A motor's holding brake stops the shaft through a 1 mm thick steel disc, which must slide 0.2 mm along this hub yet turn with it, with no more than 1° of play; the disc's hole will be cut to the hub's outline with 0.06 mm all round. The hub is pressed onto a knurled shaft seat of 15.04 mm up to a shoulder, which is the datum: the disc lies at 5.3 to 6.3 mm and slides rearward, a plate that must not be touched begins at 7.5 mm, and the hub passes through a 30 mm bore. The disc is lowered over it unseen from the rear, the torque reaches 1.7 N·m, and 30,000 a year are needed.

Toothed outline, short length and steady numbers all point to pressed and sintered steel: the teeth come out of the die finished, and only the 15 mm bore is sized for the press fit.

I give it 12 teeth, 2.6 mm wide, from 20 mm root to 23 mm tip. With 0.06 mm a side, the play at 10.75 mm mean radius is 0.12 / 10.75 rad = 0.64°. The load is 1.7 / 0.01075 / 12 = 13 N a tooth; if only three of them bear, it is 53 N on about 0.8 mm² of flat flank, or 66 MPa. The wall under the teeth is 2.5 mm.

It is 7 mm long, which ends 0.5 mm before the plate. The teeth keep their full width up to 6.5 mm, as far as the disc slides. Beyond that each is roofed, which leads the disc unseen to within 0.2 + 0.06 = 0.26 mm of true. A 0.2 mm land round the roofs saves the punch from a feather edge, but it is flat and wider than the 0.06 mm play, so the disc can catch on it. As the disc is lowered, with its brake released so that the hub can centre it, the shaft must therefore be turned slowly to and fro over one tooth pitch, 30°, and the disc nudged sideways with its brake, until it drops on.

The part in CadQuery (millimetres):

```python
"""Brake hub. At the rear end each tooth is roofed, and leads the disc on; a land round the roof keeps the punch from a feather edge."""

import cadquery as cq

HUB_SEAT_D = 15
SPLINE_TEETH = 12
SPLINE_ROOT = 20
SPLINE_TIP = 23
SPLINE_W = 2.6
HUB_L = 7
HUB_LEAD = 0.5


def across(z):
    """The plane across the axis at station z."""
    return cq.Workplane("XY", origin=(0, 0, z))


def spline_outline(play):
    """The brake hub's teeth, larger all round by play."""
    return (
        cq.Sketch()
        .circle(SPLINE_ROOT / 2 + play)
        .parray((SPLINE_TIP - SPLINE_W) / 2, 0, 360, SPLINE_TEETH)
        .rect(SPLINE_W + 2 * play, SPLINE_W + 2 * play)
        .reset()
        .clean()
        .vertices()
        .fillet(0.4)
        .reset()
    )


full, land = HUB_L - HUB_LEAD, 0.2
core_lead = across(full).circle(SPLINE_ROOT / 2 - land).extrude(HUB_LEAD, taper=45)
tooth_roofs = (
    across(full)
    .polarArray((SPLINE_TIP - SPLINE_W) / 2 - land, 0, 360, SPLINE_TEETH)
    .rect(SPLINE_W, SPLINE_W - 2 * land)
    .extrude(HUB_LEAD, taper=45)
)
bore = across(0).circle(HUB_SEAT_D / 2).extrude(HUB_L)

hub = (
    across(0)
    .placeSketch(spline_outline(0))
    .extrude(full)
    .union(core_lead)
    .union(tooth_roofs)
    .cut(bore)
)

result = hub
```
